A short shaft carries the drive for the tool's turn from a belt pulley into a robot's wrist, where a mitre gear takes it round the corner.

Distances run along the shaft from the point where the gears' axes cross:
- mitre gear, bore 12 mm, 4 mm keyway, from 14 to 32 mm
- lip seal for a 16 mm shaft, from 33 to 40 mm, with gear grease on the mitre gear's side
- two 6001 ball bearings (12 x 28 x 8 mm), from 42 and from 60 mm, with a spacer between
- belt pulley, bore 12 mm, 4 mm keyway, from 73.5 mm; its washer seat is at 90.5 mm, and a spacer fills the gap to the bearing.

Both gear and pulley must come off for repair. Speed is 3,000 rpm; the worst torque is 3.6 N m, the motor's peak. 300 a year.

The torque is small: over the 9.5 mm left beside a key seat, 16 x 3,600 / (π x 9.5³) = 21 MPa. The push on the mitre gear's teeth bends the shaft as well. At their mean radius of 15.4 mm, which is also their distance from the crossing, it is 3,600 / 15.4 = 234 N. At the key seat's end, at 31 mm, that makes 234 x 15.6 = 3,650 N mm, and 32 x 3,650 / (π x 9.5³) = 43 MPa. Together they come to √(43² + 3 x 21²) = 56 MPa, less than a tenth of the steel's yield point. Wear and true running decide the rest. I turn the shaft from tempered 42CrMo4.

A 16 mm collar from 32 to 42 mm does three jobs. The seal runs on it, the mitre gear's hub stops against one end, and the first bearing's inner ring against the other. Its surface is hardened, and ground in one holding with the bearing journal.

The journal is 12.01 mm, a light press for the inner rings. The two ends are 12 h6 (11.989 to 12 mm), so that gear and pulley slide on and off over 4 x 4 x 12 mm keys. In 12 H7 bores that leaves 0.029 mm of play at most, and the gear sits no more than 0.015 mm off centre. Ends of 11.96 mm would slide more easily, but are too loose for true running: they leave 0.04 to 0.058 mm of play, and the gear could sit nearly 0.03 mm off centre. Each end has an M4 thread. The shaft stops 0.5 mm short of both washer seats, at 14.5 and 90 mm, so the screws clamp the hubs and not the shaft.

The model, in build123d:

```python
"""Cross shaft."""

import math
from build123d import *

def polar(radius, angle):
    return radius * math.cos(math.radians(angle)), radius * math.sin(math.radians(angle))


PITCH = {3: 0.5, 4: 0.7, 5: 0.8, 6: 1, 8: 1.25, 10: 1.5, 12: 1.75, 14: 2, 16: 2, 20: 2.5}
LEAD = 0.6  # lead-in chamfer of bores and spigots
FIT = 0.005  # taken off the shaft's ends, which are 12 h6 (11.989 to 12) in the gear and the pulley
PRESS = 0.01
CROSS_BEARING, CROSS_BEARING_Y = (12, 28, 8), (42, 60)  # 6001
CROSS_SEAL = (16, 30, 7)
MITRE_BACK = 32
MITRE_NOSE = 14
CROSS_D = 12


def top(z, x=0, y=0):
    return Plane((x, y, z), (1, 0, 0), (0, 0, 1))


def under(z, x=0, y=0):
    return Plane((x, y, z), (1, 0, 0), (0, 0, -1))


def front(x, y=0, z=0):
    return Plane((x, y, z), (0, 1, 0), (1, 0, 0))


ADD = Mode.ADD
CUT = Mode.SUBTRACT
MIDDLE = ((0, 0),)


def band(circles, inset=0):
    """The outline of a band drawn tight round circles (x, y, r), listed anticlockwise."""
    if len(circles) == 1:
        return Wire.make_circle(circles[0][2] - inset, top(0, *circles[0][:2]))
    pairs = list(zip(circles, [*circles[1:], circles[0]]))
    ways = [math.degrees(math.atan2(b[1] - a[1], b[0] - a[0]) - math.acos((a[2] - b[2]) / math.dist(a[:2], b[:2]))) for a, b in pairs]
    on = lambda c, way: Vector(*c[:2]) + Vector(*polar(c[2] - inset, way))
    edges = []
    for (a, b), before, after in zip(pairs, [ways[-1], *ways], ways):
        edges += [Edge.make_three_point_arc(on(a, before), on(a, before + (after - before) % 360 / 2), on(a, after)), Edge.make_line(on(a, after), on(b, after))]
    return Wire(edges)


def pad(plane, circles, *levels, edge=0, mode=ADD):
    """A boss or pocket with that outline between heights, each a number or (height, inset for draft); edge rounds the last rim."""
    levels = [v if isinstance(v, tuple) else (v, 0) for v in levels]
    if len(levels) == 2 and levels[0][1] == levels[1][1]:
        solid = Solid.extrude(Face(band(circles, levels[0][1])).moved(Pos(0, 0, levels[0][0])), (0, 0, levels[1][0] - levels[0][0]))
    else:
        solid = Solid.make_loft([band(circles, inset).moved(Pos(0, 0, z)) for z, inset in levels], ruled=True)
    if edge:
        solid = solid.fillet(edge, [e for e in solid.edges() if abs(e.center().Z - levels[-1][0]) < 1e-4])
    add(solid.moved(Location(plane)), mode=mode)


def turned(profile, plane=Plane.XY, points=MIDDLE, mode=ADD):
    """A profile of (radius, height) or (radius, height, fillet) revolved about the plane's normal at each point."""
    face = Face(Wire.make_polygon([(p[0], 0, p[1]) for p in profile]))
    for r, z, blend in (p for p in profile if len(p) == 3):
        face = face.fillet_2d(blend, [face.vertices().sort_by_distance((r, 0, z))[0]])
    solid = Solid.revolve(face, 360, Axis.Z)
    add([solid.moved(Location(plane) * Pos(x, y)) for x, y in points], mode=mode)


def tap_drill(m, pitch=None):
    return round(m - (pitch or PITCH[m]), 1)


def tapped(plane, points, m, depth, above=1):
    """Blind threads, drilled three pitches deeper."""
    core, end = tap_drill(m) / 2, depth + 3 * PITCH[m]
    turned([(0, above), (m / 2, above), (m / 2, -depth), (core, -depth), (core, -end), (0, -end - core * math.tan(math.radians(20)))], plane, points, CUT)


C = LEAD
TRUNNION_END = CROSS_BEARING_Y[1] + CROSS_BEARING[2]
SEAL_LAND = CROSS_SEAL[0] / 2
SHAFT_R = (CROSS_D - FIT) / 2
JOURNAL_R = (CROSS_D + PRESS) / 2
CROSS_SHAFT = [(0, MITRE_NOSE + 0.5), (SHAFT_R - C, MITRE_NOSE + 0.5), (SHAFT_R, MITRE_NOSE + 0.5 + C), (SHAFT_R, MITRE_BACK), (SEAL_LAND - 0.5, MITRE_BACK), (SEAL_LAND, MITRE_BACK + 1.5),
               (SEAL_LAND, CROSS_BEARING_Y[0]), (JOURNAL_R, CROSS_BEARING_Y[0]), (JOURNAL_R, TRUNNION_END), (SHAFT_R, TRUNNION_END + 0.5), (SHAFT_R, 90 - C), (SHAFT_R - C, 90), (0, 90)]
MITRE_KEY, PULLEY_KEY, KEY_L = 25, 81, 12  # middles of the key seats


def key_seat(z):
    """For a parallel key 4 x 4 x 12, DIN 6885 A."""
    pad(front(0, 0, z), [(0, 2 - KEY_L / 2, 2), (0, KEY_L / 2 - 2, 2)], CROSS_D / 2 - 2.5, CROSS_D, mode=CUT)


with BuildPart() as shaft:
    turned(CROSS_SHAFT)
    key_seat(MITRE_KEY)
    key_seat(PULLEY_KEY)
    tapped(under(CROSS_SHAFT[0][1]), MIDDLE, 4, 9)
    tapped(top(CROSS_SHAFT[-1][1]), MIDDLE, 4, 9)

result = shaft.part
```
